The curved aluminium neck that carries an X-ray tube is held by four deep-set screws. Their wells open in its outer flank, where they look untidy and collect dirt. A cover is needed.

- Flank: from the joint face through a 90° turn of 202 mm radius, then straight for 93 mm. It is upright but for its casting draft, which takes it in by 1 mm from the recess's upper edge to its lower one.
- It lies 7.5 mm below the surface above it, in a recess 57 mm high.
- Wells: 20 mm diameter, centres 18 mm and 37 mm below the recess's upper edge, all within the turn.
- The joint line itself should be hidden too; there is free room beyond it.
- Removable at service without access from behind.
- Wiped with disinfectant; no load but a hand.
- 200 a year.

But for its draft the flank curves in one direction only, so a flat strip bent to one radius fits it. Pressed on, the strip leans with the flank, and foam tape 1 mm thick takes up the 0.3 mm that remains. It is sawn from 5 mm ABS and bent warm on rolls to a 202 mm inner radius. No forming tool is needed.

At 5 mm thick, and 6 mm with its tape, it stays below the 7.5 mm step, so no edge stands proud. It is 48 mm high, which covers both rows of wells and leaves free edges in the 57 mm recess, where a tool can lift it.

One end runs 12 mm straight past the joint and hides that line. The other runs 63 mm past the turn, which gives a straight length to stick down. There are no holes: adhesive tape holds it and is renewed at service.

The model, in CadQuery:

```python
"""Neck strip, in place on the neck. The origin lies high above it: the joint face is at x = 110, the recess's upper edge at z = -708.5, and z points up."""

import cadquery as cq

ARC_Y = -435  # the neck's middle plane at the joint
ARC_END_X = 110
NECK_TURN_Y = -325
NECK_WAIST = 92
STRIP_T = 5
STRIP_Z = (-759, -711)
STRIP_END_Y = -262

STRIP_R = NECK_TURN_Y - ARC_Y + NECK_WAIST  # inner radius of the bend
STRIP_END_X = ARC_END_X + 12
INNER_X = -NECK_WAIST
INNER_Y = ARC_Y - NECK_WAIST
BEND_X = INNER_X + STRIP_R
BEND_Y = INNER_Y + STRIP_R

# hides the screws of the neck
strip = (
    cq.Workplane("XY", origin=(0, 0, STRIP_Z[0]))
    .moveTo(STRIP_END_X, INNER_Y - STRIP_T)
    .lineTo(BEND_X, INNER_Y - STRIP_T)
    .tangentArcPoint((INNER_X - STRIP_T, BEND_Y), relative=False)
    .lineTo(INNER_X - STRIP_T, STRIP_END_Y)
    .lineTo(INNER_X, STRIP_END_Y)
    .lineTo(INNER_X, BEND_Y)
    .tangentArcPoint((BEND_X, INNER_Y), relative=False)
    .lineTo(STRIP_END_X, INNER_Y)
    .close()
    .extrude(STRIP_Z[1] - STRIP_Z[0])
)

result = strip
```
